A bird feeder's roof slopes down to the front at 27° and rests on two sides, 6 mm thick and 260 mm apart over their outer faces. Its rear part is fixed and carries the hinges of an 86 mm long lid. When the feeder hangs flat against a wall, the open lid must lean far enough back to stay there. Two butt hinges sit 94 mm either side of the middle, their pins over the seam between lid and fixed part. In each leaf, two holes for 2 × 6 mm screws lie 4.6 mm from the pin and 6 mm either side of the hinge's middle. The lid weighs about 0.9 N. The feeder is made 2,000 times a year.

How far the lid leans back depends on the distance from pin to wall. I make the strip 29 mm wide along the slope on its underside and 32 mm on top, up to the middle of a 0.5 mm seam. The 86 mm lid then tips about 20° past upright before its end touches the wall, and its own weight holds it there.

The strip is 6 mm plywood, 260 mm long, to cover both sides. Its rear edge is sawn at 27° so that it stands plumb and lies flat against the wall.

A router drills four 1.4 mm pilots for the hinge screws, 0.7 of their diameter and right through, so no screw bottoms. Two 0.8 mm pilots, 127 mm from the middle, guide brads into the centre of the sides' 6 mm edges.

The part in CadQuery (millimetres):

```python
"""Top strip, drawn lying flat, with y up the slope. Its origin lies on top of the seam; the rear edge is plumb once on the roof."""

from math import radians, tan
import cadquery as cq

WIDTH = 260
PLY = 6
SLOPE = 27  # of the roof
RISE = tan(radians(SLOPE))
STRIP_W = 29  # from the rear edge of the sides to the middle of the seam
SEAM = 0.5
HINGE_X = 94  # from the middle
PILOT_D = 1.4  # drilled through, so that no screw bottoms
HINGE_HX = [4.6, 4.6]  # each hole of a leaf: from the pin's axis
HINGE_HY = [-6, 6]  # each hole of a leaf: along the pin, from the middle
SCREW_XS = [x + d for x in (-HINGE_X, HINGE_X) for d in HINGE_HY]
SCREW_Y = HINGE_HX[0]
BRAD_PILOT = 0.8
BRAD_END = 10  # from the end of a board
STRIP_BRADS = [(s * (WIDTH - PLY) / 2, BRAD_END) for s in (-1, 1)]  # (x, y) in the top strip

strip = (
    cq.Workplane("YZ")
    .polyline([(SEAM / 2, 0), (SEAM / 2, -PLY), (STRIP_W, -PLY), (STRIP_W + PLY * RISE, 0)])
    .close()
    .extrude(WIDTH / 2, both=True)
    .copyWorkplane(cq.Workplane("XY"))
    .pushPoints([(x, SCREW_Y) for x in SCREW_XS])
    .hole(PILOT_D)
    .pushPoints(STRIP_BRADS)
    .hole(BRAD_PILOT)
)

result = strip
```
